- Leads falling chips and coolant onto a conveyor belt along one side of the trough, and keeps them off the roller chain there.
- x from the tail end, y from the centreline, z from the shop floor.
- Chips fall through a slot 180 mm wide, centred, from x = 400 to 2100: short chips and tangled steel nests.
- The wall's inner face is at y = 181, its top at z = 241. A removable tail cover lies over the trough up to x = 275, underside z = 238. From there its lip slopes down to x = 335, z = 195, about 1 mm inside the skirt.
- Belt: cleats reach y = 102 and z = 144. Side wings stand at y = 122.5, also up to z = 144; their feet lie below z = 117. Sideways drift is 1.5 mm.
- Coming down from the tail, a taut belt rides higher than this up to about x = 440.
- At x = 2400 a shelf over the chain continues, underside z = 152, its inner edge at y = 108 with a lip down to z = 125.
- A jammed nest may drag along it with up to 3.3 kN.
- 150 a year.

The skirt must bridge from the wall to the inside of the belt's wings. One strip of 3 mm S235, laser cut and folded twice along its length, does it; it is welded to the wall and painted.

From the wall a ledge at z = 229 runs in to y = 138, below the tail cover. A slope then falls 77 mm while coming in 30 mm, about 69° steep, to y = 108. That is 18 mm outside the 180 mm slot's edge, so chips drop inside it, and it leaves the cleats 6 mm.

Below the slope a lip hangs to z = 125. It overlaps the wings by 19 mm in height, 11.5 mm inside them, so chips on the belt can't spill over onto the chain. It stays above the wings' feet.

The skirt starts at x = 268, where the taut belt rides high. The first 100 mm lose the lip and part of the slope, and over the next 100 mm the lip tapers to full depth.

CAD program (build123d, mm):

```python
"""Far infeed skirt. x counts from its own tail end, which lies at x = 268 on the conveyor; y and z are the conveyor's."""

from build123d import *

HALF = 184
SHEET = 3
INSIDE = HALF - SHEET
THROAT_X = 2400
CHUTE_HALF, LEDGE_Y, LEDGE_Z = 108, 138, 229
TAIL_COVER_X = 275
SKIRT_X = TAIL_COVER_X - 7
SKIRT_RELIEF, LIP_RELIEF = (100, 48, 22), (100, 18)  # lengths and heights; they clear the taut belt where it comes down from the tail
CARRY_Z = 107
SKIRT_LIFT = 45
LIP_LIFT = 18


def folded(points, t, radii=None):
    """The section of a bent strip. Its metal lies to the left of the line through points; the inner radii are t unless given."""
    points = [Vector(p) for p in points]
    ways = [(b - a).normalized() for a, b in zip(points, points[1:])]
    lefts = [Vector(-w.Y, w.X) for w in ways]
    back = [p + (a + b) * (t / (1 + a.dot(b))) for p, a, b in zip(points, lefts[:1] + lefts, lefts + lefts[-1:])]
    turns_left = [a.cross(b).Z > 0 for a, b in zip(ways, ways[1:])]
    radii = radii or [t] * len(turns_left)
    with BuildSketch() as section:
        with BuildLine():
            FilletPolyline(*points, radius=[r + t * left for r, left in zip(radii, turns_left)])
            FilletPolyline(*back, radius=[r + t * (not left) for r, left in zip(radii, turns_left)])
            Line(points[0], back[0])
            Line(points[-1], back[-1])
        make_face()
    return section.sketch


def outline(*points):
    with BuildSketch() as face:
        with BuildLine():
            Polyline(*points, close=True)
        make_face()
    return face.sketch


knee, low = CARRY_Z + SKIRT_LIFT, CARRY_Z + LIP_LIFT
(relief, rear, front), (lead, rise) = SKIRT_RELIEF, LIP_RELIEF
with BuildPart() as skirt:
    with BuildSketch(Plane.YZ):
        add(folded([(INSIDE, LEDGE_Z), (LEDGE_Y, LEDGE_Z), (CHUTE_HALF, knee), (CHUTE_HALF, low)], SHEET))
    extrude(amount=THROAT_X - SKIRT_X)
    with BuildSketch(Plane((0, CHUTE_HALF, knee), x_dir=(1, 0, 0), z_dir=(0, knee - LEDGE_Z, LEDGE_Y - CHUTE_HALF))):
        add(outline((0, -SKIRT_LIFT), (relief, -SKIRT_LIFT), (relief, front), (0, rear)))
    extrude(amount=knee - low, both=True, mode=Mode.SUBTRACT)
    with BuildSketch(Plane.XZ.offset(-CHUTE_HALF)):
        add(outline((relief, low), (relief + lead, low), (relief, low + rise)))
    extrude(amount=-SHEET, mode=Mode.SUBTRACT)

result = skirt.part
```
